Five carbon tubes, 2.5 mm in outside diameter, meet at this joint in a drone's spherical guard cage. Take the meeting point as datum, with one axis pointing straight out of the cage. Round that axis, counted from the downhill direction, the tubes leave at 38.4° and -38.4°, leaning 18.9° inward from the tangent plane, and at 108°, -108° and 180°, leaning 15.9° inward. Each tube's end stops 4 mm from the datum. A wall may push the joint inward with 130 N, which puts about 90 N along each tube. The cage is built without a fixture, so the joint itself must fix how far each tube goes in. Twenty a year, used indoors.

Five bores in five directions would each need a sliding core in a mould, so at 20 a year the joint is printed in PA12 powder.

Each tube gets a closed bore, 2.8 mm wide and 8.6 mm deep, with a floor 3.9 mm from the centre. The floor sets the tube's place, and 0.15 mm all round is left for glue. About 64 mm² of bonded surface carries 90 N at 1.4 MPa. A 0.4 mm lead-in helps a tube that is sprung into place.

Round each bore runs a rib 5.5 mm in diameter, which leaves a 1.35 mm wall. Between neighbouring bores at least 1.9 mm remains at their floors. A disc 23 mm across and 1.6 mm thick ties the ribs together. It is coned at 17°, between the tubes' two slopes, so it meets every rib near its middle. The middle of the outer face is a smooth dome that rises 3 mm above the datum, to slide along a wall.

The part in CadQuery (millimetres):

```python
"""Low five way node."""

import math
from itertools import combinations
import cadquery as cq

CAGE_R = 375
FOOT_DROP = 288  # centre to the foot nodes
SPOKE_DROP = 220  # centre to where the spokes aim
SOCKET_D, SOCKET_START, SOCKET_LEAD = 2.8, 3.9, 0.4  # closed bores with room for the glue, a floor to stop on and a lead-in
NODE_D, NODE_TOP, NODE_CORE_D, NODE_WEB, NODE_SLOPE = 23, 3, 10, 1.6, 17
RIB_D, RIB_START, RIB_END = 5.5, 2, 12.5


def angle(a, b):
    return math.degrees(a.getAngle(b))


def sphere_directions():
    golden = (1 + math.sqrt(5)) / 2
    corners = [cq.Vector(v).normalized() for a in (1, -1) for b in (1, -1) for v in ((a * golden, 0, b), (b, a * golden, 0), (0, b, a * golden))]
    return corners + [(a + b).normalized() for a, b in combinations(corners, 2) if 40 < angle(a, b) < 70]


RADIALS = sphere_directions()
SITES = range(len(RADIALS))
STRUTS = [(i, j) for i, j in combinations(SITES, 2) if angle(RADIALS[i], RADIALS[j]) < 40]
NEIGHBOURS = [[a + b - i for a, b in STRUTS if i in (a, b)] for i in SITES]
POLE = min(SITES, key=lambda i: RADIALS[i].z)
FEET = NEIGHBOURS[POLE]


def site_point(i):
    p = RADIALS[i] * CAGE_R
    return cq.Vector(p.x, p.y, -SPOKE_DROP if i == POLE else -FOOT_DROP if i in FEET else p.z)


def by_feet(i):
    return any(j in FEET for j in NEIGHBOURS[i])


def node_kind(i):
    """The nodes at and beside the feet have sockets at angles of their own, and a left and a right form."""
    radial, five = RADIALS[i], len(NEIGHBOURS[i]) == 5
    hand = "Left" if radial.x * radial.y > 0 else "Right"
    if i == POLE:
        return "Base ring"
    if i in FEET:
        return "Side foot" if five else f"{hand} foot"
    if by_feet(i):
        return "Low five way node" if five else f"{hand} low node" if abs(radial.y) > abs(radial.x) else f"{hand} waist node"
    if math.isclose(max(abs(radial.x), abs(radial.y)), 1):
        return "Arm node"
    return "Five way node" if five else "Six way node"


def sites_of(kind):
    return [i for i in SITES if node_kind(i) == kind]


def node_plane(i):
    """z points out of the cage; x points down beside the feet, and elsewhere along a short rod."""
    if i == POLE:
        return cq.Plane((0, 0, -SPOKE_DROP))
    toward = cq.Vector(0, 0, -1) if by_feet(i) else RADIALS[min(NEIGHBOURS[i])]
    return cq.Plane(site_point(i), xDir=toward - RADIALS[i] * toward.dot(RADIALS[i]), normal=RADIALS[i])


def socket_planes(i):
    """In a node's own coordinates, a plane at its centre for each rod: z along the rod, x out of the cage."""
    ways = [node_plane(i).toLocalCoords(site_point(j)).normalized() for j in NEIGHBOURS[i]]
    return [cq.Plane((0, 0, 0), xDir=cq.Vector(0, 0, 1) - way * way.z, normal=way) for way in ways]


def cone_drop(r):
    return r * math.tan(math.radians(NODE_SLOPE))


def rod_bore(floor, mouth):
    """Along z: a socket from its floor to its mouth, where it widens to a lead-in."""
    r = SOCKET_D / 2
    return (
        cq.Workplane("XZ")
        .polyline([(0, floor), (r, floor), (r, mouth - SOCKET_LEAD), (r + SOCKET_LEAD, mouth), (r + SOCKET_LEAD, mouth + 2), (0, mouth + 2)])
        .close()
        .revolve(360, (0, 0), (0, 1))
    )


kind = "Low five way node"

site = sites_of(kind)[0]
rim, core, bore = NODE_D / 2, NODE_CORE_D / 2, rod_bore(SOCKET_START, RIB_END)

# the dome is level at the top and meets the cone at its edge
dome_r, dome_z = core + 1, NODE_WEB / 2 - cone_drop(core + 1)
dome_h = NODE_TOP - dome_z
sphere_r = (dome_r**2 + dome_h**2) / (2 * dome_h)
half = math.atan2(dome_h, dome_r)

part = (
    cq.Workplane("XZ")
    .moveTo(0, NODE_TOP)
    .threePointArc((sphere_r * math.sin(half), NODE_TOP - sphere_r * (1 - math.cos(half))), (dome_r, dome_z))
    .lineTo(rim, NODE_WEB / 2 - cone_drop(rim))
    .lineTo(rim, -NODE_WEB / 2 - cone_drop(rim))
    .lineTo(core, -NODE_WEB / 2 - cone_drop(core))
    .lineTo(core - 1, -NODE_TOP - 0.5)
    .lineTo(0, -NODE_TOP - 0.5)
    .close()
    .revolve(360, (0, 0), (0, 1))
)
for plane in socket_planes(site):
    rib = cq.Workplane(plane).workplane(offset=RIB_START).circle(RIB_D / 2).extrude(RIB_END - RIB_START)
    part = part.union(rib)
for plane in socket_planes(site):
    part = part.cut(cq.Workplane(obj=bore.val().moved(plane.location)))

result = part
```
